Staff open this cover to change bottles in the back of a reception robot. It fills an opening 270 mm wide that runs from the cover's lower hem, 340 mm above the floor, up to 830 mm, and must continue the surrounding painted ABS shell, which curves and leans from 180 to 161 mm behind the centre. Inside, four 20 mm square blocks at ±80 mm, 358 and 808 mm up, are bonded to it, an 80 mm fan blows out at it from 656 mm up, and a finger cup with a 90 x 40 mm mouth sits 583 mm up; 100 a year are wanted.

A visible step beside the shell would spoil the back, so the hatch takes its shape from the shell's own forming tool. Vacuum formed ABS then needs only a second trim on the router, which suits 100 a year, and it takes the same paint. The wall is 3 mm.

I trim it 1.5 mm inside the opening on both sides and at the top. That gap absorbs the router's error and two coats of paint. The lower edge runs level with the hem.

For the fan there are seven upright slots, 6 x 76 mm at a pitch of 11 mm. They open about 3,100 mm², four fifths of the fan's free ring, and leave 5 mm bars between them. The mouth of the finger cup has 8 mm corners that a cutter can reach, and 15 mm of wall remain between it and the slots.

CAD program (build123d, mm):

```python
"""Hatch."""

import math
from functools import cache
from build123d import *

WALL = 3  # formed ABS
DRAFT = math.tan(math.radians(3))
SEAM = 1  # between two covers
TOOL_RUN = 10  # a formed wall runs on past its parting plane, and is trimmed
TRIM_R = 4  # inside corners of routed openings
TORSO = [(305, 239.5, 201, 181, 7, 0), (340, 238, 200, 180, 7, 0), (450, 233.5, 196, 177, 7, 0), (570, 228.5, 189, 173, 7, 0),
         (700, 223, 179, 168, 7, 0), (820, 217, 166, 162, 7, 0), (869, 214, 159, 158, 7, 0), (912, 210, 150, 153, 6.8, 0),
         (941, 202, 137, 144, 6.4, 0), (958, 186, 118, 128, 5.6, 0), (967, 155, 92, 102, 4.6, 0), (971, 110, 62, 68, 3.4, 0),
         (973, 55, 30, 32, 2.6, 0)]
HEM = 340
PANEL_TOP, PANEL_HALF_LOW, PANEL_HALF_HIGH = 869, 213, 187
HATCH_TOP, HATCH_HALF = 830, 135
GRIP = (90, 40)
VENT_SIZE, VENT_PITCH, VENT_COUNT = (6, 76), 11, 7
SHELF_Z = (375, 600, 825)
SHELF_SCREW_DROP = 17
FIX_Z = [z - SHELF_SCREW_DROP for z in SHELF_Z]
FAN_H = 56
BACK = (0, 1, 0)
STANDING = (Align.CENTER, Align.CENTER, Align.MIN)


def smooth(rows, count):
    """Rows at even steps, on curves through the given ones that never overshoot."""
    steps = [math.hypot(b[0] - a[0], (b[1] - a[1]) / 2 + (b[2] - a[2] + b[3] - a[3]) / 4 + (b[5] - a[5]) / 2) for a, b in zip(rows, rows[1:])]
    rates = [[(v - u) / h for u, v in zip(a, b)] for a, b, h in zip(rows, rows[1:], steps)]
    slopes = [rates[0], *([2 * p * q / (p + q) if p * q > 0 else 0 for p, q in zip(a, b)] for a, b in zip(rates, rates[1:])), rates[-1]]
    out = []
    for i in range(count):
        s, k = i * sum(steps) / (count - 1), 0
        while k < len(steps) - 1 and s > steps[k]:
            s, k = s - steps[k], k + 1
        t, h = s / steps[k], steps[k]
        out.append([(1 + 2 * t) * (1 - t) ** 2 * a + t * (1 - t) ** 2 * h * p + t * t * (3 - 2 * t) * b + t * t * (t - 1) * h * q
                    for a, b, p, q in zip(rows[k], rows[k + 1], slopes[k], slopes[k + 1])])
    return out


def oval(row, turn, draft, side):
    """A point of a section. Past its parting plane a half section runs on straight."""
    _, half, front, back, fullness, shift = row
    c, s = math.cos(turn), math.sin(turn)
    if side * s < 0:
        y = s * (back if side > 0 else front)
        return Vector(math.copysign(half + draft * abs(y), c), y + shift)
    r = (abs(c) ** fullness + abs(s) ** fullness) ** (-1 / fullness)
    y = (back if s > 0 else front) * r * s
    return Vector((half - draft * abs(y)) * r * c, y + shift)


def section(row, inset=0, side=0, draft=0, z=0, rake=0):
    """One section as a face; side 1 or -1 gives its back or its front half."""
    if side:
        past = math.asin(TOOL_RUN / row[3 if side > 0 else 2])
        turns = [(side < 0) * math.pi - past + k * (math.pi + 2 * past) / 28 for k in range(29)]
    else:
        turns = [k * math.pi / 20 for k in range(40)]
    points = []
    for turn in turns:
        way = (oval(row, turn + 1e-4, draft, side) - oval(row, turn - 1e-4, draft, side)).normalized()
        point = oval(row, turn, draft, side) + Vector(-way.Y, way.X) * inset
        y = row[5] - side * TOOL_RUN if side and turn in (turns[0], turns[-1]) else point.Y
        points.append(Vector(point.X, y, z + rake * y))
    curve = Edge.make_spline(points, periodic=not side, parameters=list(range(len(points) + (not side))))
    return Face(Wire([curve, Edge.make_line(points[-1], points[0])] if side else [curve]))


def skin(rows, count, inset=0, side=0, draft=0, rake=0, crown=0, lid=0):
    """A solid lofted through rows, or the room that lies inset inside it. crown drafts what faces up; lid lowers its last section."""
    fine, faces = smooth(rows, count), []
    for k, row in enumerate(fine):
        low, high = fine[max(k - 1, 0)], fine[min(k + 1, count - 1)]
        deep = 2 if side < 0 else 3
        lean = math.atan2((low[1] - high[1] + low[deep] - high[deep] + low[5] - high[5]) / 2, high[0] - low[0])
        z = row[0] - max(inset * math.sin(lean), lid * (k == count - 1)) if lid else row[0] - inset * math.sin(lean)
        faces.append(section(row, inset * math.cos(lean), side, draft, z, rake - side * crown * math.sin(lean)))
    return Solid.make_loft([face.outer_wire() for face in faces])


@cache
def torso_skin(side, inset=0):
    return skin(TORSO, 44, inset, side, DRAFT, crown=DRAFT)


@cache
def torso_half(side):
    """One formed half, trimmed at the hem and at the seam."""
    with BuildPart() as half:
        add(torso_skin(side))
        add(torso_skin(side, WALL), mode=Mode.SUBTRACT)
        with Locations((0, side * (SEAM / 2 + 150), HEM)):
            Box(600, 300, 700, align=STANDING, mode=Mode.INTERSECT)
    return half.part


def door_outline(side, inset=0, past=1):
    """The opening for the front panel or the hatch, as seen along y."""
    top, low, high = (PANEL_TOP, PANEL_HALF_LOW, PANEL_HALF_HIGH) if side < 0 else (HATCH_TOP, HATCH_HALF, HATCH_HALF)
    low += (low - high) * past / (top - HEM)
    with BuildSketch(Plane.XZ) as door:
        Polygon((inset - low, HEM - past), (low - inset, HEM - past), (high - inset, top - inset), (inset - high, top - inset), align=None)
        fillet(door.vertices().group_by(Axis.Y)[-1], TRIM_R - inset)
    return door.sketch


def vent_spots():
    return [((k - (VENT_COUNT - 1) / 2) * VENT_PITCH, SHELF_Z[1] + FAN_H) for k in range(VENT_COUNT)]


def grip_opening():
    with BuildSketch(Plane.XZ) as opening:
        with Locations((0, FIX_Z[1])):
            RectangleRounded(*GRIP, 2 * TRIM_R)
    return opening.sketch


with BuildPart() as hatch:
    add(torso_half(1))
    extrude(door_outline(1, 1.5 * SEAM), amount=250, dir=BACK, mode=Mode.INTERSECT)
    with BuildSketch(Plane.XZ):
        with Locations(*vent_spots()):
            SlotOverall(VENT_SIZE[1], VENT_SIZE[0], rotation=90)
    extrude(amount=-250, mode=Mode.SUBTRACT)
    extrude(grip_opening(), amount=250, dir=BACK, mode=Mode.SUBTRACT)

result = hatch.part
```
